A toy quadcopter flies on four propellers; this one turns anticlockwise seen from above.

- Lift 0.26 N at 3,600 rpm, 0.38 N at 4,350 rpm; torque up to 8.5 mN m.
- Neighbouring axes are 152 mm apart, and the blade circles must stay 10 mm apart.
- Heights from the body's joint plane, in mm. The shaft is 1.97 in diameter and ends at 27, tapped for an M1.2 x 4 screw with a 2.3 head.
- A collar on the shaft, 5.4 in diameter, drives it: a slot 3.6 wide, floor at 19.7, top at 21.3.
- A motor housing beside the shaft reaches up to 23.
- It hits furniture and people, and is changed at home with one screwdriver.
- 200,000 a year.

The largest circle is 152 - 10 = 142 mm; I take 140, since a larger disc lifts with less power. The blades are wide, about 22 mm near the root and 15 mm at the tip, because they turn slowly. Their angle falls from 22° at a radius of 16 to about 14° at the tip, as the speed through the air rises.

Polypropylene, injection moulded, bends on impact where a stiffer plastic would chip. At 0.75 mm the blade is thin, so it is cambered, and a small web ties its leading edge to the hub.

The hub's foot has two flats 3.5 mm apart that enter the collar's slot, 0.2 mm clear of its floor. They take the torque. The screw only clamps a 1.2 mm floor inside the hub on to the shaft's tip, and its head lies deep in the hollow. The tall hub lifts the blades at least 9 mm over the motor housing.

CAD program (CadQuery, mm):

```python
"""Propeller A."""

import math
import cadquery as cq

FIT = 0.1  # the screw's hole is so much wider than the screw, in diameter
BORE = 2
SHAFT_TOP = 27
COLLAR_D = 5.4
DOG_FLATS = 3.5
DOG_Z = 19.9
PROP_SCREW = (1.2, 4)
BLADE = [(0, 10, 41.4, -15.7, 30.3, 4.5), (16, 9.7, 41.5, -14.3, 31.7, 3.7), (45, 8.8, 41.7, -11.3, 35, 2.5), (75, 7.9, 41.9, -8.2, 38.2, 1.5)]
PROP_R = 70  # blades of 78 would strike their neighbours; these pass them by 12
BLADE_T = 0.75
BLADE_PLAN = [(18, -13.3, 1.5), (PROP_R - 0.1, -7.6, 7), (PROP_R - 0.1, 7.2, 2.5), (4.6, 9.3, 2)]  # corners and their radii
GUSSET = [(1, 41.5), (1, 33), (8.4, 41.1), (8.4, 41.8), (4, 41.9)]
HUB_R, HUB_Z, HUB_WAIST_Z, HUB_EYE, HUB_CORE_R = 2.7, (21.5, 42.5), 40, (1.7, 1.6), 1.5
HUB_SEAT = SHAFT_TOP + 1.2  # the screw in the hub's hollow draws this floor on to the shaft's tip


def turned(points):
    """A solid of revolution about the upright through the origin, from (radius, z) points."""
    return cq.Workplane("XZ").polyline(points).close().revolve(360, (0, 0, 0), (0, 1, 0))


def blade_line(row, lift=0):
    """Leading edge, middle and trailing edge of a blade's section, at the distance lift from the camber line."""
    _, y0, z0, y1, z1, camber = row
    lead, middle, trail = (lift * math.hypot(1, (z0 - z1 + bow * camber) / (y0 - y1)) for bow in (-4, 0, 4))
    return (y0, z0 + lead), ((y0 + y1) / 2, (z0 + z1) / 2 + camber + middle), (y1, z1 + trail)


def blade():
    sections = []
    for row in BLADE:
        upper, lower = [blade_line(row, s * BLADE_T / 2) for s in (1, -1)]
        section = (
            cq.Workplane("YZ", origin=(row[0], 0, 0))
            .moveTo(*upper[0])
            .threePointArc(upper[1], upper[2])
            .lineTo(*lower[2])
            .threePointArc(lower[1], lower[0])
            .close()
        )
        sections.append(section.val())
    wing = cq.Workplane(obj=cq.Solid.makeLoft(sections))

    corners = [(0.5, 1.5), (0.5, -1), *(corner[:2] for corner in BLADE_PLAN)]
    plan = cq.Sketch().polygon([*corners, corners[0]])
    for x, y, radius in BLADE_PLAN:
        plan = plan.reset().vertices(cq.selectors.NearestToPointSelector((x, y, 0))).fillet(radius)
    plan = plan.reset()
    outline = cq.Workplane("XY").placeSketch(plan).extrude(HUB_Z[1] + 2)
    return wing.intersect(outline).union(gusset())


def gusset():
    """The web between the hub and a blade's leading edge."""
    x, y, _ = BLADE_PLAN[-1]
    web = (
        cq.Workplane(cq.Plane(origin=(0.8, 0, 0), xDir=(x, y, 0), normal=(y, -x, 0)))
        .polyline(GUSSET)
        .close()
        .extrude(BLADE_T, both=True)
    )
    top = BLADE_T / 2
    foot = top - 10 * math.tan(math.radians(0.75))
    taper = (
        cq.Workplane(cq.Plane(origin=(0.8, 0, GUSSET[1][1]), xDir=(-y, x, 0), normal=(x, y, 0)))
        .polyline([(-foot, 0), (foot, 0), (top, 10), (-top, 10)])
        .close()
        .extrude(10)
    )
    return web.intersect(taper)


def dog(play):
    """The plan of a propeller's foot, or with play the slot that drives it."""
    return cq.Sketch().rect(2 * COLLAR_D, DOG_FLATS + 2 * play)


def make_propeller_a():
    """Turns anticlockwise."""
    (low, high), screw_way = HUB_Z, (PROP_SCREW[0] + FIT) / 2
    prop = turned([(0, DOG_Z), (HUB_R - 0.23, DOG_Z), (HUB_R + 0.1, HUB_WAIST_Z), (HUB_R - 0.1, high), (0, high)])
    foot = cq.Workplane("XY", origin=(0, 0, DOG_Z)).placeSketch(dog(0)).extrude(low - DOG_Z)
    flats = cq.Workplane("XY", origin=(0, 0, DOG_Z)).circle(HUB_R).extrude(low - DOG_Z).cut(foot)
    prop = prop.cut(flats)
    wing = blade()
    prop = prop.union(wing).union(wing.rotate((0, 0, 0), (0, 0, 1), 180))
    shaft_way = [(0, DOG_Z), (BORE / 2 + 0.2, DOG_Z), (BORE / 2, DOG_Z + 0.3), (BORE / 2, SHAFT_TOP), (screw_way, SHAFT_TOP)]
    hollow = [(screw_way, HUB_SEAT), (HUB_CORE_R, HUB_SEAT), (HUB_CORE_R + 0.13, high - HUB_EYE[1]), (HUB_EYE[0], high - 0.5), (HUB_EYE[0] + 0.1, high + 1), (0, high + 1)]
    return prop.cut(turned([*shaft_way, *hollow]))


result = make_propeller_a()
```
